To put the coils of a servo motor in series, this conductor joins two upright 1.8 mm leads, one at a radius of 55.7 mm from the motor's axis and the other at 38.0 mm, 68.7° further round, which makes them 54.8 mm apart. It carries 14.8 A rms continuously and 42 A for a second, and nine of them, each turned 30° from the last, must lie on one insulating floor without touching. The leads end 6 mm above that floor, a crimp sleeve 4 mm long with a 3.7 mm bore joins each to the conductor, resin then covers everything to 7.5 mm, and 27,000 are needed a year.

Nine conductors in one plane can only pass each other if they curve together, so the link is an arc of 40.8 mm radius, bowed 35° at each end. Turned in steps of 30°, the nine nest without crossing.

Copper 3 mm wide and 1 mm thick carries 14.8 / 3 = 4.9 A/mm², less than the coils' own wire.

Each end is bent up into a tab 6 mm high that stands flat against its lead, so the crimp sleeve slips over both from above. The bend has an inner radius of 1 mm, equal to the thickness, and a 2 mm straight piece keeps it clear of the arc.

A die blanks the arcs nested in each other, which saves strip, and a multi-slide stands up both tabs. Tumbling takes off the burrs.

CAD program (FreeCAD, mm):

```python
"""Phase link."""

from math import cos, dist, radians, sin
import FreeCAD as App
import Part
from FreeCAD import Vector

WIRE_D, WIRE_PITCH, LAYERS = 1.8, 1.92, (10, 8, 6)      # turns in each layer
FIRST_TURN, INNER_LAYER = 37.35, 6.8
START_LEAD = (FIRST_TURN, INNER_LAYER)
END_LEAD = (FIRST_TURN + (LAYERS[0] - 1) * WIRE_PITCH, -INNER_LAYER - 2 * WIRE_PITCH)
LINK_T = 1
LINK_W = 3
LINK_BEND = 1
LINK_STUB = 2
TAB_H = 6
PHASE_LINK_BOW = 35                                     # degrees between its chord and each end


def polar(r, angle):
    return r * cos(radians(angle)), r * sin(radians(angle))


def turned(point, angle):
    """The point (x, y, ...) turned about z."""
    c, s = polar(1, angle)
    return (point[0] * c - point[1] * s, point[0] * s + point[1] * c, *point[2:])


PHASE_LINK = (END_LEAD, turned(START_LEAD, -90), PHASE_LINK_BOW)
LINK_REACH = LINK_STUB + LINK_BEND + LINK_T + WIRE_D / 2      # from the end of a link's arc to the middle of its lead


def link_arc(first, second, bow):
    """A link lies along x between its two leads, and bows toward y. Returns its arc's centre and radius, and the frames at the arc's ends, x toward the leads."""
    c, s = polar(1, bow)
    x, y = dist(first, second) / 2 - LINK_REACH * c, LINK_REACH * s
    z_axis = Vector(0, 0, 1)
    return Vector(0, y - x / s * c, 0), x / s, [
        App.Placement(Vector(-x, y, 0), App.Rotation(z_axis, 180 + bow)),
        App.Placement(Vector(x, y, 0), App.Rotation(z_axis, -bow)),
    ]


def link_band(link, inside, outside):
    """A strip along the link's arc, between two distances from its middle line."""
    centre, radius, _ = link_arc(*link)
    bow = link[2]
    o1, o2, o3 = [centre + Vector(*polar(radius + outside, a), 0) for a in (90 - bow, 90, 90 + bow)]
    i1, i2, i3 = [centre + Vector(*polar(radius + inside, a), 0) for a in (90 - bow, 90, 90 + bow)]
    return Part.Face(Part.Wire([
        Part.Arc(o1, o2, o3).toShape(),
        Part.LineSegment(o3, i3).toShape(),
        Part.Arc(i3, i2, i1).toShape(),
        Part.LineSegment(i1, o1).toShape(),
    ]))


def link_tab():
    """The bent end of a link, with x toward the lead."""
    inner, outer = LINK_STUB + LINK_BEND, LINK_STUB + LINK_BEND + LINK_T
    bend_z = LINK_T + LINK_BEND

    def at(x, z):
        return Vector(x, -LINK_W / 2, z)

    def on_bend(r):
        x, z = polar(r, -45)
        return at(LINK_STUB + x, bend_z + z)

    profile = Part.Wire([
        Part.LineSegment(at(0, 0), at(LINK_STUB, 0)).toShape(),
        Part.Arc(at(LINK_STUB, 0), on_bend(LINK_BEND + LINK_T), at(outer, bend_z)).toShape(),
        Part.LineSegment(at(outer, bend_z), at(outer, TAB_H)).toShape(),
        Part.LineSegment(at(outer, TAB_H), at(inner, TAB_H)).toShape(),
        Part.LineSegment(at(inner, TAB_H), at(inner, bend_z)).toShape(),
        Part.Arc(at(inner, bend_z), on_bend(LINK_BEND), at(LINK_STUB, LINK_T)).toShape(),
        Part.LineSegment(at(LINK_STUB, LINK_T), at(0, LINK_T)).toShape(),
        Part.LineSegment(at(0, LINK_T), at(0, 0)).toShape(),
    ])
    return Part.Face(profile).extrude(Vector(0, LINK_W, 0))


def bent_link(link):
    """A copper strip of 3 mm2 whose ends are bent up beside the leads."""
    strip = link_band(link, -LINK_W / 2, LINK_W / 2).extrude(Vector(0, 0, LINK_T))
    tab = link_tab()
    tabs = [tab.transformed(end.toMatrix()) for end in link_arc(*link)[2]]
    return strip.multiFuse(tabs).removeSplitter()


result = bent_link(PHASE_LINK)
Part.show(result)
```
